This is the foot of a chain wheel that stands still while a taphole drill's boom walks round it. It sits on the milled face of a console, 450 mm wide. Measured from the foot's centre, the console has M24 threads at ±145 mm across and ±72 mm up. A level web, 38.1 mm thick and 380 wide, meets the foot at mid-height, and upright ribs 12.7 mm thick meet it at ±100 mm. Other brackets begin 172 mm above and 318 mm below the centre. While drilling, a lock loads the wheel 420 mm in front of the console, 111 mm to one side and 60 mm below centre. It pulls with 98 kN away from the console and pushes with 36 kN toward the other side. The place is hot and dusty, and ten are needed a year.

The foot must pass a large offset pull into four screws and sit flat after web and ribs are welded on. I cut it by plasma from S355 plate, which welds well and needs no tooling. It measures 380 × 214 mm, so it is as wide as the web and leaves 35 mm from the screw centres to the upper and lower edges.

Adding the direct pull and both tilting moments, the worst screw sees about 90 kN. On an M24's 353 mm² that is 255 MPa, which a tightened 8.8 screw bears. Each hole lies in a corner between web and rib, so the plate is held on two sides near its screw.

Welding pulls the plate out of flat, so its seat is milled afterwards, to 24 mm. The 25 mm holes are drilled then too, and leave room to line the wheel up with the hinge. The corners have a 6 mm radius.

The part in build123d (millimetres):

```python
"""Wheel base."""

from functools import cache
from build123d import *

CLEAR = {6: 6.6, 8: 9, 10: 11, 12: 13.5, 16: 17.5, 20: 22, 24: 25}
SEAT_T = 24  # plates that are milled flat after welding
WHEEL_BASE_W = 380
WHEEL_BASE_H = 214
WHEEL_BOLTS = [(y, z) for y in (-145, 145) for z in (-72, 72)]


def outline(*corners):
    """A sketch through corners (x, y), or (x, y, radius)."""
    face = Face(Wire.make_polygon([c[:2] for c in corners]))
    face = face if face.normal_at().Z > 0 else Face(Wire.make_polygon([c[:2] for c in corners[::-1]]))
    for radius in {c[2] for c in corners if len(c) > 2}:
        spots = [Vector(c[:2]) for c in corners if c[2:] == (radius,)]
        face = face.fillet_2d(radius, [v for v in face.vertices() if any((Vector(v) - s).length < 1e-5 for s in spots)])
    return face


def oblong(x0, x1, y0, y1, *radius):
    return outline((x0, y0, *radius), (x1, y0, *radius), (x1, y1, *radius), (x0, y1, *radius))


def holes(d, spots):
    with Locations(*spots):
        Hole(d / 2)


@cache
def make_wheel_base():
    with BuildPart() as p:
        extrude(oblong(-WHEEL_BASE_W / 2, WHEEL_BASE_W / 2, -WHEEL_BASE_H / 2, WHEEL_BASE_H / 2, 6), SEAT_T)
        holes(CLEAR[24], WHEEL_BOLTS)
    return p.part


result = make_wheel_base()
```
